A gesturing robot needs a right forearm between its elbow servo and its hand. Children will hold and pull it.

Datum: the elbow axis and the forearm's middle plane.
- Torso side: the servo's disc, its face 19.5 mm from the plane, with four M3 threads on a 16 mm circle.
- Far side: a 4 x 13 x 5 bearing that starts 19.5 mm from the plane.
- Between them stand the upper arm's 3 mm plate and a fixed drum of 29.8 mm radius. The plate is 30 mm wide, with a round end of 27.5 mm radius, and lies 3.5 to 6.5 mm from the plane, on the torso side. The elbow bends from 35° to 90°, and the plate must pass throughout.
- The plate's end has a notch for a 5 mm stop pin at 24 mm radius. The pin travels 27.5° to each side of the plate's centre line.
- At the elbow, stay within 34.5 mm radius and 24.7 mm of the plane.
- The hand's socket is 28.5 x 30.5 mm, with the longer side along the elbow axis, 21 mm deep, and starts 165 mm from the axis. Its hole for a 2.9 mm tapping screw lies 9 mm in, on the outside of the bend.
- Load: 50 N on the hand, 223 mm from the axis, in any direction.
- Light, smooth, no sharp edges. 30 a year.

The forearm is a hollow limb with a fork at one end. PA12 powder printing makes it in one piece, cavity included, and it is then filled and painted.

The outline runs from 33.5 mm radius at the elbow to 23 mm at the wrist, 48 mm wide with 9 mm rounded edges. The walls are 2.5 mm, to keep the servo's load low. The two cheeks are 4.5 mm, since all forces enter there. A 9 mm hole in the wrist stub lets the powder out.

A 61 mm bore between the cheeks clears the drum by 0.7 mm, and an opening in the hub lets the plate through over the whole bend. The bore leaves a 3 mm wall round the hub, and 1.5 mm where its corners meet the rounded edges.

Cut plain, the opening would have edges of about 60° along its lip and both cheeks, and children's fingers reach them. That would miss the brief, so all three are rounded to 0.5 mm radius. Where a cheek's round meets the outside, a blunt 145° is left. The opening's rear end stays square, since the upper arm's shell covers it over the whole bend.

The stop is a steel dowel, 45 mm long, that reaches 3 mm into each cheek. At 50 N it sees 50 x 223 / 24 = 465 N, about 19 MPa in the cheek nearer the plate. The bearing's seat is reamed to 13.1 mm and glued. The horn's screw heads sink 2 mm. The stub is 28 x 30 x 16 mm, and one cross screw holds the hand.

CAD program (OpenSCAD, mm):

```openscad
// Right forearm: the left one, mirrored. The wrist lies along x from the elbow axis, the elbow bends toward +y, and the torso and the servo's horn are at -z.

$fn = 96;
eps = 0.01;

PRINT_WALL = 2.5;  // wall round the cavity
BOND = 0.2;  // glue line
CLEAR_3 = 3.4;  // clearance hole
PILOT_2_9 = 2.3;  // pilot hole for thread-forming screws
HORN_PCD = 16;
STOP_PIN_D = 5;
ELBOW_RANGE = [35, 90];
FOREARM = 165;
FOREARM_W = 48;
FOREARM_EDGE_R = 9;
CHEEK = 4.5;
FOREARM_OUTLINE = [33.5, 23, FOREARM, -1400, -700];
HUB_BORE_R = 30.5;
HUB_OPENING = [50, 208];
SCOOP_END = [48, 33];
// round of the opening's lip and of the cheeks' rims, and how far inside the outline the rims lie
RIM_R = 0.5;
RIM_INSET = 1.6;
ELBOW_PIN_R = 24;
STUB = [16, 28, 30];
HAND_SCREW_U = 9;
FAR = 600;  // a cut that goes right through

HUB_R = FOREARM_OUTLINE[0];
ELBOW_PIN_ANGLE = -(ELBOW_RANGE[0] + ELBOW_RANGE[1]) / 2;
IDLER_SEAT = 13.1;
HORN_SINK = 2;
ELBOW_PIN_SEAT = STOP_PIN_D + 2 * BOND;

half = FOREARM_W / 2;
room = half - CHEEK;

function around(radius, angles) = [for (a = angles) radius * [cos(a), sin(a)]];

// Four holes on a pitch circle.
function bolts(circle, turn = 0) = around(circle / 2, [for (a = [45, 135, 225, 315]) turn + a]);

// An arc in n steps, without its last point.
function arc(centre, radius, a0, a1, n) =
    [for (i = [0 : n - 1]) let (a = a0 + (a1 - a0) * i / n) centre + radius * [cos(a), sin(a)]];

function angle(v) = atan2(v[1], v[0]);

// Centre of the hollow arc that touches both round ends.
function tangent_centre(r1, r2, length, radius, side) =
    let (d1 = r1 - radius, d2 = r2 - radius,
         x = (d1 * d1 - d2 * d2 + length * length) / (2 * length))
    [x, side * sqrt(d1 * d1 - x * x)];

// Two round ends along x, joined by hollow tangent arcs; the arcs' radii are negative.
function limb(r1, r2, length, upper, lower) =
    let (top = tangent_centre(r1, r2, length, upper, 1),
         low = tangent_centre(r1, r2, length, lower, -1),
         end = [length, 0])
    concat(
        arc([0, 0], r1, angle(top), angle(low) + 360, 72),
        arc(low, -lower, angle(-low), angle(end - low), 24),
        arc(end, r2, angle(low - end), angle(top - end), 56),
        arc(top, -upper, angle(end - top), angle(-top), 24));

// The forearm's outline, grown by an amount.
function forearm_outline(by) =
    let (o = FOREARM_OUTLINE)
    limb(o[0] + by, o[1] + by, o[2], o[3] + by, o[4] + by);

// The grown outline from z0 to z1, with its edges rounded by r.
module rounded_limb(by, z0, z1, r) {
    steps = max(4, ceil(2 * r));
    turns = [for (i = [0 : steps]) 90 * i / steps];
    levels = concat(
        [for (a = turns) [by - r * (1 - sin(a)), z0 + r * (1 - cos(a))]],
        [for (i = [steps : -1 : 0]) let (a = turns[i]) [by - r * (1 - sin(a)), z1 - r * (1 - cos(a))]]);
    n = len(forearm_outline(by));
    last = len(levels) - 1;
    polyhedron(
        points = [for (l = levels) for (p = forearm_outline(l[0])) [p[0], p[1], l[1]]],
        faces = concat(
            [[for (i = [0 : n - 1]) i]],
            [[for (i = [n - 1 : -1 : 0]) last * n + i]],
            [for (k = [0 : last - 1]) for (i = [0 : n - 1])
                [k * n + i, (k + 1) * n + i, (k + 1) * n + (i + 1) % n]],
            [for (k = [0 : last - 1]) for (i = [0 : n - 1])
                [k * n + i, (k + 1) * n + (i + 1) % n, k * n + (i + 1) % n]]),
        convexity = 6);
}

// Round bosses or holes from z0 to z1, at places on a plane.
module pins(places, d, z0, z1) {
    for (p = places)
        translate([p[0], p[1], z0])
            cylinder(d = d, h = z1 - z0);
}

module oblong(length, width, radius) {
    offset(r = radius)
        square([length - 2 * radius, width - 2 * radius], center = true);
}

// the upper arm's plate passes here over the whole range; the lip is a wedge that lifts a finger off the drum
module opening() {
    polygon(concat(
        [[0, 0]],
        around(HUB_BORE_R, [HUB_OPENING[0]]),
        [SCOOP_END],
        around(3 * HUB_R, [70, 140, HUB_OPENING[1]])));
}

// what the opening leaves of them, with round rims for children's fingers
module cheeks() {
    rounded_limb(-RIM_INSET, room, half, RIM_R);
    rounded_limb(-RIM_INSET, -half, -room, RIM_R);
}

module hollow() {
    difference() {
        intersection() {
            rounded_limb(-PRINT_WALL, PRINT_WALL - half, half - PRINT_WALL, FOREARM_EDGE_R - PRINT_WALL);
            translate([(FOREARM + 20) / 2, 0, 0])
                cube([FOREARM - 20 - 2 * PRINT_WALL, FAR, FAR], center = true);
        }
        linear_extrude(2 * half, center = true)
            offset(r = PRINT_WALL)
                opening();
    }
}

module mouth_outline() {
    circle(HUB_BORE_R, $fn = 180);
    opening();
}

// bore and opening; they reach 1 into the cheeks, to take off the rims' edges
module mouth() {
    lip = around(HUB_BORE_R, [HUB_OPENING[0]])[0];
    difference() {
        linear_extrude(2 * (room + 1), center = true, convexity = 4)
            union() {
                mouth_outline();
                intersection() {
                    offset(r = -RIM_R)
                        offset(delta = RIM_R)
                            mouth_outline();
                    translate(lip)
                        circle(6 * RIM_R);
                }
            }
        cheeks();
    }
}

// About the elbow axis, with the wrist along x; the servo's horn drives the cheek at +z, the idler sits in the other.
module left_forearm() {
    difference() {
        union() {
            difference() {
                rounded_limb(0, -half, half, FOREARM_EDGE_R);
                translate([FOREARM, -FAR / 2, -FAR / 2])
                    cube(FAR);
            }
            rotate([90, 0, 90])
                translate([0, 0, FOREARM - 1])
                    linear_extrude(STUB[0] + 1)
                        oblong(STUB[1], STUB[2], 4);
        }
        hollow();
        mouth();
        pins(around(ELBOW_PIN_R, [ELBOW_PIN_ANGLE]), ELBOW_PIN_SEAT, -half - eps, half + eps);
        rotate([90, 0, 90])
            pins([[6, 0]], 9, FOREARM - 10, FOREARM + STUB[0] + eps);  // lets the powder out
        rotate([90, 0, 0])
            pins([[FOREARM + HAND_SCREW_U, 0]], PILOT_2_9, STUB[1] / 2 - 12, STUB[1]);
        pins(bolts(HORN_PCD), CLEAR_3, 0, half + eps);
        pins(bolts(HORN_PCD), 6.4, half - HORN_SINK, half + eps);
        pins([[0, 0]], IDLER_SEAT, -half - eps, 0);
    }
}

mirror([0, 0, 1])
    left_forearm();
```
